One wheel body is wanted for all four corners of an 85 g flying toy car. It should look like an open, silver car wheel, without paint. Datum: the tyre's middle plane on the axle line, outboard positive, mm.

- Axle: 1.5 mm steel, knurled from -3.85 to -0.05, its tip at 0.55. It sets the wheel's place.
- The axle's carrier ends at -4.7.
- Hard tyre, rear: 36 bore, 40 outside, pushed on from inboard. It is 6.05 long between its two gripping faces, the inboard one in a recess 37 across, and needs 0.25 of free room.
- Soft tyre, front: 35.2 bore, 6.3 wide. Four 46-degree dogs on its inboard edge, out to radius 18.9, must carry the drive.
- Load: 10 N radially; 12 mN m at stall.
- 400,000 a year.

Both tyres fit a barrel of 36 mm with a channel 6.3 mm wide, so one ABS moulding in silver does for all wheels.

Four lugs on each edge hold the tyre. The outboard ones reach radius 18.9 mm and act as a firm stop. The inboard ones reach only 18.3 mm, so the hard tyre can snap over 0.3 mm. Each lug spans 44 degrees, which leaves 46 degrees between the inboard ones for the soft tyre's dogs. The two rows are staggered, and two slides form the channel.

The barrel's wall is 0.95 mm. Five pairs of 1.3 mm spokes run from a hollow dish down to a ring inside the barrel, which keeps the wheel open and light.

The 3.6 mm hub has a blind 1.48 mm bore for the knurl to bite into. Its floor meets the axle's tip, so pressing stops at the right place, with 0.3 mm between hub and carrier.

CAD program (CadQuery, mm):

```python
"""Rim. The outer face looks to +z. Four lugs on each edge keep the tyre on."""

from math import cos, radians, sin, tan
import cadquery as cq

WHEEL_X = 47.5
SIDES = (1, -1)  # left, right
DRAFT = 0.6
BOX_X, BOX_PAD, END_PLAY = (35, 41), 1.8, 0.15  # from the car's middle: the gap between the axle's two bearings; then a bearing's length, and the gap between the inner bearing and the axle's head
AXLE_D = 1.5
AXLE_L = 15
AXLE_X = BOX_X[0] - BOX_PAD - END_PLAY  # the underside of the axle's head, from the car's middle
RIM_W, RIM_R, RIM_WALL, LUG_R, LUGS, LUG_SPAN = 8.2, 18, 0.95, 18.9, 4, 44
INNER_LUG_R = 18.3
SPOKES, SPOKE_D, BEAD_D = 5, 1.3, 1.5
SPOKE_ENDS = ((5.8, 2.45, 22), (16.85, 0.2, 3.6))  # radius, height and half the split angle, at the dish and at the barrel
DISH, DISH_T = ((2.15, 1.85), (4.4, 2.2), (6.5, 2.9)), 1.05  # the hollow face round the hub: radius and height
HUB_D, HUB_Z, HUB_FLOOR = 3.6, (-4.4, 2.1), 0.9  # the bore's floor stops on the axle's tip


def polar(radius, angle):
    return radius * cos(radians(angle)), radius * sin(radians(angle))


def turned(points):
    """A closed outline of (radius, height) points, revolved about the z axis."""
    return cq.Workplane("XZ").polyline(points).close().revolve(360, (0, 0), (0, 1))


def press_bore(d, depth):
    """A blind bore from z = 0, with a lead-in. Its floor stops on the shaft's tip."""
    lead = 0.125
    return turned([(0, 0), (d / 2 + lead, 0), (d / 2, lead / tan(radians(30))), (d / 2, depth), (0, depth)])


def sector(plane, radius, middle, span):
    start, mid, end = (polar(radius, middle + turn * span / 2) for turn in (-1, 0, 1))
    return plane.moveTo(0, 0).lineTo(*start).threePointArc(mid, end).close()


edge, bore, hub, ring = RIM_W / 2, RIM_R - RIM_WALL, HUB_D / 2, SPOKE_ENDS[1][1]
back, tip = [(r, z - DISH_T) for r, z in DISH], AXLE_X + AXLE_L - WHEEL_X

rim = cq.Workplane("XY").circle(RIM_R).extrude(edge, both=True)
for k in range(LUGS):
    for r, way, turn in ((LUG_R, 1, 0.5), (INNER_LUG_R, -1, 0)):
        plane = cq.Workplane("XY", origin=(0, 0, way * (edge - RIM_WALL)))
        rim = rim.union(sector(plane, r, 360 * (k + turn) / LUGS, LUG_SPAN).extrude(way * RIM_WALL))

# the deep barrel, down to the ring that the spokes end on
rim = rim.cut(turned([
    (0, -edge), (bore, -edge), (bore - 0.05, ring - 0.7), (bore - 0.9, ring - 0.55),
    (bore - 0.9, ring + 0.55), (bore - 0.12, ring + 0.9), (bore, edge), (0, edge),
]))

# dish and hub
dish = (
    cq.Workplane("XZ")
    .moveTo(*DISH[0])
    .threePointArc(DISH[1], DISH[2])
    .lineTo(*back[2])
    .threePointArc(back[1], back[0])
    .lineTo(hub, back[0][1])
    .lineTo(hub - 0.1, HUB_Z[0])
    .lineTo(0, HUB_Z[0])
    .lineTo(0, HUB_Z[1])
    .lineTo(DISH[0][0] - 0.05, HUB_Z[1])
    .close()
    .revolve(360, (0, 0), (0, 1))
)
rim = rim.union(dish)

for way in SIDES:
    inner, outer = (cq.Vector(*polar(r, way * split), z) for r, z, split in SPOKE_ENDS)
    along = cq.Plane(origin=inner, normal=outer - inner)
    spoke = (
        cq.Workplane(along)
        .circle(SPOKE_D / 2)
        .extrude((outer - inner).Length)
        .union(cq.Workplane(along).sphere(BEAD_D / 2))
    )
    for k in range(SPOKES):
        rim = rim.union(spoke.rotate((0, 0, 0), (0, 0, 1), 360 * k / SPOKES))

rim = rim.cut(press_bore(AXLE_D - 0.02, tip - HUB_Z[0]).translate((0, 0, HUB_Z[0])))  # the axle's knurl bites into it
floor = tip + HUB_FLOOR
rim = rim.cut(turned([
    (0, HUB_Z[1]), (AXLE_D / 2, HUB_Z[1]),
    (AXLE_D / 2 - (HUB_Z[1] - floor) * tan(radians(DRAFT)), floor), (0, floor),
]))

result = rim
```
